- Closes the open top of a serving robot's rear column, so that spills and crumbs stay out and no sawn edge is left to touch.
- Column: a white aluminium extrusion, 92 mm wide and 27 mm deep. The corners have a 4 mm radius on the face toward the trays and 13 mm on the other.
- Inside are four screw ports with a 5 mm bore, each open along one side. From the tray face and the middle they lie at 19 mm deep, ±21 mm, and 8.8 mm deep, ±37 mm. Nothing is screwed into their upper ends.
- The cap must sit flush with the column all round, with no visible fastening.
- Wiped daily, leaned on now and then.
- 2,000 a year.

The cap is seen and touched but carries nothing, so it is a small ABS moulding in the column's white, bonded on. That leaves the top free of screws.

Its outline repeats the column's, so the edges are flush. It is 2.5 mm thick, with the upper edge rounded to 1.5 mm for hands and cloths.

A plain lid could slide while the adhesive sets, and the step would show. The extrusion's screw ports are free at this end, so four pegs enter them and locate the cap. The pegs are 4.7 mm in diameter at the root, 0.15 mm clear of the bore all round, and 6 mm long. They taper to 4.4 mm, which starts them easily and lets them leave the mould.

Each peg is hollow, with a wall of about 1 mm, since a solid one could draw a sink mark into the visible face above it.

The part in CadQuery (millimetres):

```python
"""Column cap."""

import cadquery as cq

REAR_COLUMN = (92, 27, 4, 13)
CAP_T = 2.5
PORTS = [(s * x, y) for x, y in ((21, 19), (37, 8.8)) for s in (-1, 1)]  # screw ports, from the tray face


def column_section(sizes):
    """A column's outside, its tray face on y = 0."""
    width, depth, near, far = sizes
    near = near - 0.01
    return (
        cq.Sketch()
        .push([(0, depth / 2)])
        .rect(width, depth)
        .reset()
        .vertices("<Y")
        .fillet(near)
        .reset()
        .vertices(">Y")
        .fillet(far)
        .reset()
    )


def make_column_cap():
    cap = cq.Workplane("XY").placeSketch(column_section(REAR_COLUMN)).extrude(CAP_T)
    cap = cap.faces(">Z").edges().fillet(1.5)
    peg = (
        cq.Workplane("XZ")
        .polyline([(1.1, 0), (2.35, 0), (2.2, -6), (1.25, -6)])
        .close()
        .revolve(360, (0, 0, 0), (0, 1, 0))
    )
    for x, y in PORTS:  # pegs that locate it in the screw ports
        cap = cap.union(peg.translate((x, y, 0)))
    return cap


result = make_column_cap()
```
